Above the live turns of our induction coil we want one water-cooled turn that carries no coil current. It cools the top of the lining, and gives the heavy refractory ring above it a level seat.

Zero is that ring's flat underside; angles count from the rear. The coil's top turn starts 40 mm below zero at the rear and falls 54 in one round. Grout will fill what is left between. Inward, grout and lining begin at radius 440; outward, yoke pads stand at 470.

Springs and the ring press down with 42 kN. Two pipes, 19 outside, bring and take the water at the rear, 4.5 and 14 degrees to the left. Six studs with 28 heads are brazed to the outer face, one of them at zero degrees.

Water is softened, 3 bar, tested at 4.5. The coil's 450 Hz field is strong here. Sixty a year.

A closed metal hoop this near the coil would act as a shorted turn and heat up. So the turn is open: it runs through 354.5 degrees and leaves a 5.5 degree gap at the rear.

I roll it from 304 square tube, 30 × 30 × 4, to a mean radius of 455. That fills the room between lining and yoke pads, and gives the studs a face 30 high. Stainless steel is non-magnetic and doesn't rust in the water.

It lies level, unlike the coil. The ring above so bears all round, at 42 kN / (2815 × 30) = 0.5 MPa, and at least 10 is left below for grout.

Two 19.1 holes go through the outer wall only, each 2 degrees from an end. The water therefore has to travel the whole way round, and no long dead end stays hot. The hole at 4.5 degrees also clears the head of the rear stud by 13. Both ends are cut square for welded caps.

The model, in build123d:

```python
"""Cooling turn. z = 0 is the middle of the tube's height, 15 below the brief's zero; the rear is at -Y."""

import math
from build123d import *

COIL_TUBE = (30, 30, 4, 0)
COIL_R = 470
COIL_MID = COIL_R - COIL_TUBE[0] / 2
COOLING_FROM = -6.5
COOLING_TO = 348
COOLING_TAPS = (-4.5, -14)
HOSE_19 = (19, 29)
X, Y, Z = Vector(1, 0, 0), Vector(0, 1, 0), Vector(0, 0, 1)
UP = (Align.CENTER, Align.CENTER, Align.MIN)


def on(at, z=Z, x=None):
    """The place at a point, with a piece's z (and x) along the given ways."""
    return Plane(origin=at, x_dir=x if x is not None else Y if abs(z.X) > 0.99 else (X - z * X.dot(z)), z_dir=z).location


def polar(radius, angle, z=0):
    return Vector(radius * math.sin(math.radians(angle)), -radius * math.cos(math.radians(angle)), z)


def spoke(radius, angle, z):
    """A place round the crucible: z points outward, y upward."""
    return on(polar(radius, angle, z), polar(1, angle), polar(1, angle + 90))


def box_section(wide, high, wall, corner, hollow=True):
    with BuildSketch() as section:
        if corner:
            RectangleRounded(wide, high, corner)
            RectangleRounded(wide - 2 * wall, high - 2 * wall, corner - wall, mode=Mode.SUBTRACT)
        else:
            Rectangle(wide, high)
            if hollow:
                Rectangle(wide - 2 * wall, high - 2 * wall, mode=Mode.SUBTRACT)
    return section.sketch


section = box_section(*COIL_TUBE)
radius = COIL_MID
start = COOLING_FROM
end = COOLING_TO
holes = [(spoke(COIL_MID, angle, 0), HOSE_19[0] + 0.1) for angle in COOLING_TAPS]

with BuildPart() as bar:
    with BuildSketch(Plane(origin=polar(radius, start), x_dir=polar(1, start), z_dir=polar(1, start - 90))):
        add(section)
    revolve(axis=Axis.Z, revolution_arc=end - start)
    for place, d in holes:
        with Locations(place):
            Cylinder(d / 2, 2 * d, align=UP, mode=Mode.SUBTRACT)

result = bar.part
```
